Two of these gears, side by side, carry the drive from one roll of a hand-cranked machine to the other. One design should serve for both.

Each meshes with a roll's gear (module 2, 20 teeth, 20° pressure angle, 20 mm face) at 41 mm between centres, and with its twin at 42 mm. One roll moves a little in use, which opens its mesh to 41.08 mm. The gear turns on a fixed shaft, by way of a bought sintered bronze bush, 20 mm outside and 20 mm long, that is pressed into it. There is 20.5 mm of room along the shaft.

Torque at the roll gear is 13 Nm, in either direction, at hand speed. Greased by hand under a cover. We need 1200 a year.

The centre distances fix the teeth: 42 mm to its twin and 41 mm to a 20-tooth gear both give 21 teeth at module 2.

The load is light. 13 Nm at a 20 mm pitch radius is 650 N on a tooth, or roughly 50 MPa at the root over a 20 mm face. Plain C45 takes that in both directions without hardening. The blank is turned, hobbed and tumbled.

The face is 20 mm wide, equal to the mating gears and the bush, and leaves 0.5 mm of end play. The gear is a plain disc without a hub, so it can go on either way round. A 20 mm bore takes the bush as a press fit and leaves 8.5 mm of rim under the teeth.

Each tooth is thinned by 0.2 mm, so the mesh runs free at its closest centre distance.

CAD program (FreeCAD, mm):

```python
"""Idler gear."""

from math import acos, cos, degrees, hypot, radians, sin, sqrt
import FreeCAD as App
import Part
from FreeCAD import Vector

MODULE = 2
IDLER_TEETH = 21
PRESSURE_ANGLE = 20
BACKLASH = 0.2
FACE = 20
IDLER_BORE = 20


def teeth(count):
    """An involute gear's blank, with a tooth on +x."""
    pitch = MODULE * count / 2
    base, root, tip = pitch * cos(radians(PRESSURE_ANGLE)), pitch - 1.25 * MODULE, pitch + MODULE

    def involute(r):
        return degrees(sqrt((r / base) ** 2 - 1) - acos(base / r))

    def flank(r, side):
        half = 90 / count - degrees(BACKLASH / 2 / pitch) + involute(pitch) - involute(max(r, base))
        return Vector(r * cos(radians(half)), side * r * sin(radians(half)), 0)

    radii = [base + (tip - base) * (k / 5) ** 2 for k in range(6)]
    lower = Part.BSplineCurve()
    lower.interpolate([flank(r, -1) for r in radii])
    upper = Part.BSplineCurve()
    upper.interpolate([flank(r, 1) for r in reversed(radii)])
    outline = [
        Part.LineSegment(flank(root - 1, -1), flank(base, -1)),
        lower,
        Part.Arc(flank(tip, -1), Vector(tip, 0, 0), flank(tip, 1)),
        upper,
        Part.LineSegment(flank(base, 1), flank(root - 1, 1)),
        Part.LineSegment(flank(root - 1, 1), flank(root - 1, -1)),
    ]
    tooth = Part.Face(Part.Wire([c.toShape() for c in outline])).extrude(Vector(0, 0, FACE))

    blank = Part.makeCylinder(root, FACE).multiFuse(
        [tooth.rotated(Vector(0, 0, 0), Vector(0, 0, 1), 360 * k / count) for k in range(count)]
    ).removeSplitter()
    # the upright edges where the teeth meet the root
    corners = [
        e
        for e in blank.Edges
        if abs(e.CenterOfMass.z - FACE / 2) < 0.01
        and abs(hypot(e.CenterOfMass.x, e.CenterOfMass.y) - root) < 0.01
    ]
    return blank.makeFillet(0.45 * MODULE, corners)


gear = teeth(IDLER_TEETH)
result = gear.cut(Part.makeCylinder(IDLER_BORE / 2, FACE))
Part.show(result)
```
